Needed: ten bands a year that close a soft glove round the wrist.

The band starts under the cuff on the back of the wrist, where it is fixed for good. It runs round the thumb side and fastens on the palm side to a fixed stud, which faces away from the hand. The stud's collar lies 52 mm below the flat part of the cuff's underside, and 16 mm toward the little finger from the glove's middle line, which runs up the arm from between the index and middle fingers.
- Stud: shank 2.6 mm, head 4.6 mm, 2 mm of grip between collar and head.
- The cuff's underside is flat on the thumb side and curves down 11 degrees toward the little finger, where it ends 15.5 mm from the middle line. The cuff is printed in thermoplastic polyurethane (TPU) 85A.
- Wrists from 175 to 200 mm round.
- Pull up to 40 N, along the band. It must not work itself open.
- The wearer does it up with the other hand, which may be weak, and must be able to grasp the loose end.
- It lies on skin all session.

A weak hand can't stretch a strap over a stud, so the holes have to pass the head unstretched. The band is laser-cut from 2 mm thermoplastic polyurethane sheet, 85A like the cuff, 21 mm wide, and set warm to the wrist's curve.

Each hole is 2.6 mm round, to fit the shank, with a 0.5 mm slit running back toward the fixed end. Hole and slit together measure about 14.5 mm round, as does the 4.6 mm head. Once the band is pulled tight, the shank sits in the round end, away from the slit, so load keeps it shut.

Seven buttonholes at 10.5 mm give 63 mm of range, well over the 25 mm asked. At the loosest hole 25 mm of tail is left to hold, with rounded corners. Across a hole, 18.4 x 2 mm of rubber carries 40 N at 1.1 MPa. The shank presses harder, on 2.6 x 2 mm at 7.7 MPa. That is well under the 30 MPa or more at which such sheet breaks, but it stretches the hole, so the first band is to be pulled to 40 N on its stud.

The other end follows the cuff's underside for about 28 mm, for fusing, and stops 1 mm short of the cuff's edge. An end 14 mm longer would run 12 mm past that edge and lie loose on the skin.

The model, in CadQuery:

```python
"""Wrist band.

x runs across the band from its middle, y toward the palm from the cuff's outer face, 3 mm above its underside, and z toward the little finger from the glove's middle line.
Where a list has an entry for each of two bands, the second is this one's."""

from math import cos, radians, sin
import cadquery as cq

SHEET = 3
STRAP_T, STRAP_W = 2, 21
ARCH = 11
BAND_HOLE, BAND_PITCH = 2.6, 10.5
BAND_ROOT_Z, BAND_TAIL, BUTTON_SLIT = -7, 25, (0.5, 3)  # the band is fused under the cuff, and buttons on the palm side
PALM_REAR_Y = 50
RIDGE_H = 3
LAP = 11


def walk(start, runs, distance=None):
    """Where a course ends, or where it is after that distance."""
    y, z, heading, side = start
    for length, turn in runs:
        if distance is not None:
            share = min(max(distance / length, 0), 1)
            distance, length, turn = distance - length, length * share, turn * share
        chord = 2 * length / radians(turn) * sin(radians(turn) / 2) if turn else length
        y += chord * sin(radians(heading + turn / 2))
        z += chord * cos(radians(heading + turn / 2)) * side
        heading += turn
    return y, z, heading, side


def walk_back(start, runs):
    """Where these runs begin, if they end at start."""
    return walk(start, [(-length, -turn) for length, turn in runs[::-1]])


def beside(station, offset):
    """(y, z) at an offset from the course, away from the hand."""
    y, z, heading, side = station
    return y - offset * cos(radians(heading)), z + side * offset * sin(radians(heading))


def face_at(course, distance, x=0):
    """The middle plane of a sheet at that place, looking away from the hand."""
    y, z, heading, side = walk(*course, distance)
    return cq.Plane(origin=(x, y, z), xDir=(1, 0, 0), normal=(0, -cos(radians(heading)), side * sin(radians(heading))))


def arc(radius, turn):
    return radius * radians(turn), turn


def landed(start, runs, palm_y, lap=LAP):
    """The band's course, closed by the bend that brings its outer face to palm_y."""
    y, _, heading, _ = walk(start, runs)
    radius = (palm_y - STRAP_T / 2 - y) / (1 + cos(radians(heading)))
    return start, [*runs, arc(radius, 180 - heading), (lap, 0)]


def course_sheet(course, thickness, width):
    """A sheet that follows a course."""
    start, runs = course
    sheet = cq.Workplane("YZ", origin=(-width / 2, 0, 0)).moveTo(*beside(start, -thickness / 2))
    # out along one face
    for k, (length, turn) in enumerate(runs):
        here = walk(start, runs[:k])
        middle, end = (beside(walk(here, [(length * share, turn * share)]), -thickness / 2) for share in (0.5, 1))
        sheet = sheet.threePointArc(middle, end) if turn else sheet.lineTo(*end)
    sheet = sheet.lineTo(*beside(walk(start, runs), thickness / 2))
    # and back along the other
    for k, (length, turn) in reversed(list(enumerate(runs))):
        here = walk(start, runs[:k])
        middle, end = (beside(walk(here, [(length * share, turn * share)]), thickness / 2) for share in (0.5, 0))
        sheet = sheet.threePointArc(middle, end) if turn else sheet.lineTo(*end)
    return sheet.close().extrude(width)


BAND_Y, BAND_SEAT_Y = SHEET + STRAP_T / 2, PALM_REAR_Y + STRAP_T + RIDGE_H  # the band's middle plane under the cuff, and the top of the stud's collar
BAND_ROOTS = [[(7, 0)], [(8, 0), arc(46, ARCH + 2), (3, 0)]]  # from the fixed end to BAND_ROOT_Z; the second starts 1 mm inside the cuff's edge
BAND_RUNS = [[(14, 0), arc(30, 35), (6.5, 0)], [(7, 0), arc(23, 90), (6, 0)]]
BAND_BUTTONED = (14, 11)  # the place of the stud, in pitches from BAND_ROOT_Z
BAND_HOLES, BUTTONHOLES = (range(2, 16), range(5, 12)), (range(10, 16), range(5, 12))  # the wrist closes from 223 to 160 mm round


def length_of(runs):
    return sum(length for length, _ in runs)


def band_place(k, n):
    """The distance of hole n from band k's fused end."""
    return length_of(BAND_ROOTS[k]) + n * BAND_PITCH


def band_course(k):
    """From the fixed end round the thumb's side to the stud and the tail."""
    start, runs = landed(walk_back((BAND_Y, BAND_ROOT_Z, 0, -1), BAND_ROOTS[k]), BAND_ROOTS[k] + BAND_RUNS[k], BAND_SEAT_Y + STRAP_T, 0)
    return start, [*runs[:-1], (band_place(k, BAND_BUTTONED[k]) + BAND_TAIL - length_of(runs), 0)]


BANDS = [band_course(k) for k in range(2)]


def band_hole(plane, slit):
    """A buttonhole's slit points back along the band, to +y, and lets it over the stud's head unstretched."""
    hole = cq.Workplane(plane).workplane(offset=-STRAP_T).circle(BAND_HOLE / 2).extrude(2 * STRAP_T)
    if slit:
        reach = BAND_HOLE / 4 + BUTTON_SLIT[1] / 2
        hole = (
            hole.pushPoints([(0, reach)])
            .slot2D(2 * reach + BUTTON_SLIT[0], BUTTON_SLIT[0], 90)
            .extrude(2 * STRAP_T)
        )
    return hole


k = 1

band = (
    course_sheet(BANDS[k], STRAP_T, STRAP_W)
    .edges()
    .filter(lambda edge: abs(edge.Length() - STRAP_T) < 0.01)
    .fillet(STRAP_T)
)
for n in BAND_HOLES[k]:
    band = band.cut(band_hole(face_at(BANDS[k], band_place(k, n)), n in BUTTONHOLES[k]))

result = band
```
